This part swings a toy robot's arm, and lets the arm give when a child forces it. Two per robot, 400,000 a year.

Positions run along the shoulder axis, outward from the robot's middle.

- Drive: a 4 mm nylon ball at about 18 mm, 16.5 mm above the axis, moves fore and aft and swings the arm 16° each way.
- Bearing: an 8.2 mm bore in the body shell, from 29.5 to 36 mm. The part goes in from inside.
- Arm: its inner face lies at 36.3 mm and carries four V lobes, 1.2 mm high, within 7.8 mm diameter. At mid-swing, with the ball straight above the axis, the lobes point up, down, fore and aft. From the face a stub runs inward, 5.7 mm at the root and 4.85 mm at its end, at 15.5 mm. A screw with an 8 mm washer closes that end.
- Spring: 6.6 mm outside, 6.5 mm long as fitted, 8.7 N, bearing outward from the washer. It draws the arm's lobes home.

The arm needs 4 mN·m to swing. It must slip well before anything breaks, and can't be allowed to pull out.

Acetal suits a part that is bearing, cam and fork at once: it slides well on the ABS shell and on the nylon ball. It is injection moulded along its axis.

A 7.9 mm shaft turns in the shell's bore, and a 9.4 mm tube behind it forms the shoulder that stops it going through. At the inner end a 3 mm plate carries an open fork with a 4.2 mm slot, 0.2 mm wider than the ball. The slot's mouth is flared on the inner face, so the ball finds it as the shells close.

The arm's stub passes through a bore of 5.6 mm and more. A 6.9 mm well takes the spring.

Notches in the shaft's outer end match the arm's four lobes. With 8.7 N, a lobe that climbs 1.2 mm over 39° holds 8.7 × 1.2 / 0.68 = 15 mN·m before friction: over three times the need, yet gentle. The washer stands 1.3 mm off the lever, enough for the lobes to ride over, and then stops the arm.

The model, in CadQuery:

```python
"""Shoulder lever. A hollow shaft with a flared fork for the rocker's ball. The spring in its well draws the arm's cam into its notches, which give when the arm is forced.

z runs outward from the robot's middle, y up the fork"""

import math
import cadquery as cq

SHOULDER_BORE, SHOULDER_SEAT_X = 8.2, 29.5
ARM_X = 44.7
DRUM_IN = 8.4
STUB_LIFT = 1.3
SHOULDER_SHAFT_D = 7.9
STUB_BORE = 5.6
CAM_LOBES, CAM_H, CAM_LAND = 4, 1.2, 3  # the V cam between arm and lever; CAM_LAND: degrees each side of a tip
SHOULDER_SPRING_D = 6.6
SHOULDER_SPRING_L = 6.5
ROCKER_UP = 16.5
BALL_D = 4
FORK_X = 16.8
FORK_T = 3


def slope(degrees):
    return math.tan(math.radians(degrees))


def polar(radius, degrees):
    return radius * math.cos(math.radians(degrees)), radius * math.sin(math.radians(degrees))


def peg(d, root, tip, draft=0.6):
    """A boss or a cored hole: d across at height tip, and wider by its draft toward root."""
    h = abs(tip - root)
    cone = cq.Solid.makeCone(d / 2 + h * slope(draft), d / 2, h, cq.Vector(0, 0, root), cq.Vector(0, 0, tip - root))
    return cq.Workplane(obj=cone)


DRUM_X, STUB_END_X = ARM_X - DRUM_IN, FORK_X - STUB_LIFT


def cam_lobes():
    """The lobes of a V cam, which hang under z = 0. There are only narrow flats between them, so a forced arm slides back to its place."""
    half, r0, r1 = 180 / CAM_LOBES - CAM_LAND, 1.6, SHOULDER_SHAFT_D / 2 + 0.5
    flank = [(CAM_LAND + (half - CAM_LAND) * k / 3, CAM_H * (1 - k / 3)) for k in range(4)]
    ribs = [
        cq.Wire.makePolygon(
            [cq.Vector(*polar(r, degrees), z) for r, z in ((r0, 0.4), (r1, 0.4), (r1, -high), (r0, -high))],
            close=True,
        )
        for degrees, high in [(-a, h) for a, h in flank[::-1]] + flank
    ]
    lobe = cq.Workplane(obj=cq.Solid.makeLoft(ribs, True))
    return [lobe.rotate((0, 0, 0), (0, 0, 1), 360 * k / CAM_LOBES) for k in range(CAM_LOBES)]


def fork_flare():
    half = BALL_D / 2 + 0.1
    return (
        cq.Workplane("XZ", origin=(0, ROCKER_UP - 2, 0))
        .polyline([(-half - 0.8, FORK_X), (half + 0.8, FORK_X), (half - 0.1, FORK_X + 0.7), (0.1 - half, FORK_X + 0.7)])
        .close()
        .extrude(-7)
    )


near, tube, gap, floor = FORK_X, SHOULDER_BORE + 1.2, BALL_D + 0.2, STUB_END_X + SHOULDER_SPRING_L
base = cq.Workplane("XY", origin=(0, 0, near))
fork = base.box(gap + 4.4, ROCKER_UP + 3.6, FORK_T, centered=(True, False, False)).edges("|Z").fillet(1)
slot = base.center(0, ROCKER_UP + 3).slot2D(13, gap, 90).extrude(FORK_T)

lever = (
    base.circle(tube / 2 + 0.15)
    .extrude(FORK_T)
    .union(fork)
    .cut(slot)
    .union(peg(tube, near + 1, SHOULDER_SEAT_X - 0.1))
    .union(peg(SHOULDER_SHAFT_D, SHOULDER_SEAT_X - 1, DRUM_X - 0.1, draft=0.55))
    .cut(fork_flare())
)
for lobe in cam_lobes():
    lever = lever.cut(lobe.translate((0, 0, DRUM_X - 0.02)))
lever = lever.cut(peg(SHOULDER_SPRING_D + 0.3, near - 1, floor)).cut(peg(STUB_BORE, DRUM_X + 1, floor, draft=0.55))

result = lever
```
